Behind the pillar of a workshop jib, a 45 kg rope hoist is bolted to a vertical steel flange 12 mm thick, which sits on the end of a 120 mm square tube; we need a part, 150 a year, that keeps the flange's lower end from dishing crosswise. Measured from the hoist's underside, the tube reaches from 55 mm above to 65 mm below, and the flange narrows from 250 mm wide at the underside to 150 mm wide 74 mm lower; the part goes on the flange's rear face, with its underside 45 mm below the hoist's. The rope pulls the hoist forward 220 mm above its underside, with 2 kN in normal use and 6.2 kN if the load snags, and cables hang down from 80 mm behind the flange onward.

The snag tips the hoist forward with 6.2 kN × 225 mm = 1.4 kN m about the tube's middle, so the tube's lower wall pulls on the flange while the flange's sides stand out unsupported. A plate on edge stiffens it there for little weight. At 6 mm thick and 50 mm deep it has 6 × 50³ / 12 = 62,500 mm⁴ by itself; a 50 mm high strip of the flange has only 7,200.

The depth of 50 mm leaves 30 mm before the cables begin. The length is 180 mm, where the flange is 189 mm wide, so a weld can run round both ends. The two free corners are rounded by 5 mm, since hands reach in here to the cables.

It is laser-cut from S235 and tumbled, which is enough for a flat welded piece, and is painted with the arm.

CAD program (build123d, mm):

```python
"""Flange rib. x = 0 lies on the flange's rear face, with the rib toward -x; z = 0 is the rib's underside, 45 below the hoist's."""

from build123d import *

FLANGE_RIB = (50, 180, 6)


def outline(corners, plane=Plane.XY):
    """A polygon; a third number rounds that corner."""
    with BuildSketch(plane) as sketch:
        with BuildLine():
            Polyline([c[:2] for c in corners], close=True)
        make_face()
        for x, y, r in (c for c in corners if len(c) > 2):
            fillet(sketch.vertices().sort_by_distance((x, y, 0))[0], r)
    return sketch.sketch


def mirrored(corners):
    """The corners, then their images across the x axis."""
    return corners + [(x, -y, *r) for x, y, *r in reversed(corners)]


depth, width, t = FLANGE_RIB
with BuildPart() as p:
    extrude(outline(mirrored([(0, width / 2), (-depth, width / 2, 5)])), t, dir=(0, 0, 1))

result = p.part
```
